- Holds the moving end of a pair of small cable chains beside a carriage, and the cables' connectors.
- Datum: the carriage's underside, at its outer edge and mid-length; x outward, y along travel.
- Carriage: M6 threads 12 deep at x −10, y −60, 60 and 88.
- A sensor hanger's block stays under the carriage and fills y ±48 from x −16 to 0, down to z −20. Below that a rebate in its outer side leaves x −16 to −10, down to z −30. The hanger is screwed into the rebate from outside, with its top at z −20, and is removed outward.
- Chains: 96 mm wide together, centred on x 60.5, lying on top at z 0; two M4 at y 30, 48 mm apart. They run toward negative y. At one end of travel they bend down from y −46, at 51 mm radius to the pins; links 26 mm high, pins at z 15.5.
- Connector clamp underneath: M5 at x 14 and 102, y 66.
- Cable ties: M4 at x 8 and 58, y 77 and 89.
- A floor tray's edge at x 119 limits the width.
- Load about 20 N. 40 a year.

Two obstacles shape the outline. The hanger's block stays under the carriage, so the plate straddles it with a notch 98 mm long that reaches 2 mm past the carriage's edge. The hanger itself comes out sideways below the plate, 10 mm clear of its underside. The ears on either side carry the M6 screws.

The chain is the other. At the end of travel its inner side drops as it bends. At y −70 it would already lie below the plate's top. Under the chain the front edge therefore stops at y −54, where the bend has hardly begun. Only the ear beside the chain runs on to −70, to surround its screw.

A flat piece like this is cut by laser from 10 mm 6061, then drilled and tapped in a jig. The thickness gives the M5 threads two diameters. The M6 screws are countersunk from below. The plate reaches out to x 111, past the chains and inside the tray's edge.

The model, in FreeCAD:

```python
"""Low plate. Carries the moving end of the pair of small chains, and straddles the block of the sensor hanger.

x = 0 lies 66 inward of the carriage's outer edge; z = 0 is the plate's underside, 10 below the carriage's.
"""

import math
import FreeCAD as App
import Part
from FreeCAD import Vector

CLEARANCE = {3: 3.4, 4: 4.5, 5: 5.5, 6: 6.6, 8: 9, 10: 11, 12: 14}  # ISO 273 medium, but for M12, which is not used here
FLAT_HEAD = {4: 9, 5: 11.2, 6: 13.4, 8: 17.9}  # ISO 10642
HEAD_SUNK = 0.2
BASE_OUT = 45
PLATE_OUT = 66
HANGER_L = 96
NARROW_LANE = 81.5
SHELF_T = 10
LOW_IN, LOW_OUT, LOW_FRONT, LOW_BACK = 46, 177, -70, 98
LOW_EAR, LOW_CUT = 74, -54  # under the chain the front edge is cut back, to clear its bend
LOW_SCREW_X, LOW_SCREWS = 56, (-60, 60, 88)
LOW_TIE_X, LOW_TIE_Y = (74, 124), (77, 89)
PLUG_SCREWS = 88
LOW_PLUGS = (124, 66)
SMALL_SCREWS = 48
SMALL_ANCHOR_Y = 30


def spaced(count, pitch, middle=0):
    return [middle + (k - (count - 1) / 2) * pitch for k in range(count)]


def grid(xs, ys):
    return [(x, y) for x in xs for y in ys]


def outline(corners):
    """A face through corners (x, y, radius), counterclockwise."""
    points = [Vector(x, y, 0) for x, y, radius in corners]
    arcs = []
    for k, (x, y, radius) in enumerate(corners):
        corner = points[k]
        back = (points[k - 1] - corner).normalize()
        ahead = (points[(k + 1) % len(points)] - corner).normalize()
        half = back.getAngle(ahead) / 2
        reach = radius / math.tan(half)
        middle = (back + ahead).normalize() * (radius / math.sin(half) - radius)
        arcs.append(Part.Arc(corner + back * reach, corner + middle, corner + ahead * reach).toShape())
    edges = []
    for k, arc in enumerate(arcs):
        start = arcs[k - 1].Vertexes[-1].Point
        edges += [Part.makeLine(start, arc.Vertexes[0].Point), arc]
    return Part.Face(Part.Wire(edges))


def tapped(size, points, depth):
    return [Part.makeCylinder(size / 2, depth, Vector(x, y, 0)) for x, y in points]


def countersunk(size, points, depth):
    """Clearance holes, countersunk from the underside."""
    r = CLEARANCE[size] / 2
    mouth = FLAT_HEAD[size] / 2 + HEAD_SUNK
    cutters = []
    for x, y in points:
        cutters.append(Part.makeCylinder(r, depth, Vector(x, y, 0)))
        cutters.append(Part.makeCone(mouth, r, mouth - r, Vector(x, y, 0)))
    return cutters


def plug_taps(centres, depth):
    """For plug clamps that lie along x."""
    return tapped(5, [(x + step, y) for x, y in centres for step in spaced(2, PLUG_SCREWS)], depth)


LOW_NOTCH = HANGER_L / 2 + 1
LOW_PLAN = [(LOW_IN, LOW_FRONT, 2), (LOW_EAR, LOW_FRONT, 2), (LOW_EAR, LOW_CUT, 3), (LOW_OUT, LOW_CUT, 5), (LOW_OUT, LOW_BACK, 5), (LOW_IN, LOW_BACK, 2),
            (LOW_IN, LOW_NOTCH, 2), (PLATE_OUT + 2, LOW_NOTCH, 3), (PLATE_OUT + 2, -LOW_NOTCH, 3), (LOW_IN, -LOW_NOTCH, 2)]
LOW_HOLES = [*countersunk(6, grid([LOW_SCREW_X], LOW_SCREWS), SHELF_T), *plug_taps([LOW_PLUGS], SHELF_T),
             *tapped(4, [*grid(spaced(2, SMALL_SCREWS, BASE_OUT + NARROW_LANE), [SMALL_ANCHOR_Y]), *grid(LOW_TIE_X, LOW_TIE_Y)], SHELF_T)]

plate = outline(LOW_PLAN).extrude(Vector(0, 0, SHELF_T))
for hole in LOW_HOLES:
    plate = plate.cut(hole)

result = plate.removeSplitter()
Part.show(result)
```
